Four soft mounts carry the motor and rotor of a bench centrifuge, about 150 g in all, and keep imbalance out of the housing. Heights are from the underside of the motor's bracket.

- The bracket is 1.5 mm sheet with a 12 mm hole for each mount.
- A fixed post comes down through the hole, 7.2 mm in diameter. At −3.4 mm it steps to 5.8 mm, and it ends at −5.5 mm, where a 12 mm washer is screwed on.
- The housing's deck lies at +4 mm.
- Stiffness of each mount: about 1.5 N/mm along the post and 2 N/mm across.
- Changing the rotor pulls each mount up with 5.8 N or pushes it down with 3.8 N. It must survive this for the unit's life.
- Running speed 5,000 rpm, 4 to 40 °C.
- Yearly need: 80,000 mounts.

A solid grommet between post and hole would have only 2.4 mm of rubber on each side and would be too stiff. This mount is a thin cup instead. Its rim holds the bracket in a groove, its hub sits on the post, and the 1 mm floor between them flexes.

Silicone of 40 Shore A changes little in stiffness from 4 to 40 °C. It is pressed in a mould, and it is soft enough to strip off the groove and the hollow. The stiffness is an estimate, to be tested.

The hub is 2.4 mm long in a space of 2.1 mm, so the washer squeezes it by 0.3 mm and grips it. The lips are 15 mm across and hold the 12 mm hole's edge.

At 1.5 N/mm a 5.8 N pull would stretch the floor by 3.9 mm. The upper lip meets the deck after 1.5 mm. Pushed down, the floor meets the washer after 1.1 mm.

CAD program (build123d, mm):

```python
"""Isolator. A thin cup of 40 Shore A; the bracket lies in its groove, on z = 0, and the hub in its floor is clamped on a post."""

from build123d import *

SHEET = 1.5
MOUNT_HOLE = 12
MOUNT_TIP_D = 5.8
ISOLATOR_D = 15
ISOLATOR_T = 1
ISOLATOR_DEPTH = 3.4
ISOLATOR_HUB = 2.4


def turned(*profile):
    """A solid of revolution about z from (radius, z) corners; a third number rounds its corner."""
    with BuildPart() as body:
        with BuildSketch(Plane.XZ) as section:
            Polygon(*[corner[:2] for corner in profile], align=None)
            for r, z, radius in (corner for corner in profile if len(corner) == 3):
                fillet(section.vertices().sort_by_distance((r, z, 0))[0], radius)
        revolve(axis=Axis.Z)
    return body.part


bore, hole, lip, t, floor = MOUNT_TIP_D / 2, MOUNT_HOLE / 2, ISOLATOR_D / 2, ISOLATOR_T, -ISOLATOR_DEPTH
with BuildPart() as isolator:
    add(turned((bore, floor), (bore, floor - ISOLATOR_HUB), (bore + t, floor - ISOLATOR_HUB), (bore + t, floor - t), (hole + t, floor - t, 1), (hole + t, -t), (lip, -t), (lip, 0),
               (hole, 0), (hole, SHEET), (lip, SHEET), (lip, SHEET + t, 0.6), (hole - t, SHEET + t), (hole - t, -0.5), (hole, -0.5 - t), (hole, floor, 0.5)))

result = isolator.part
```
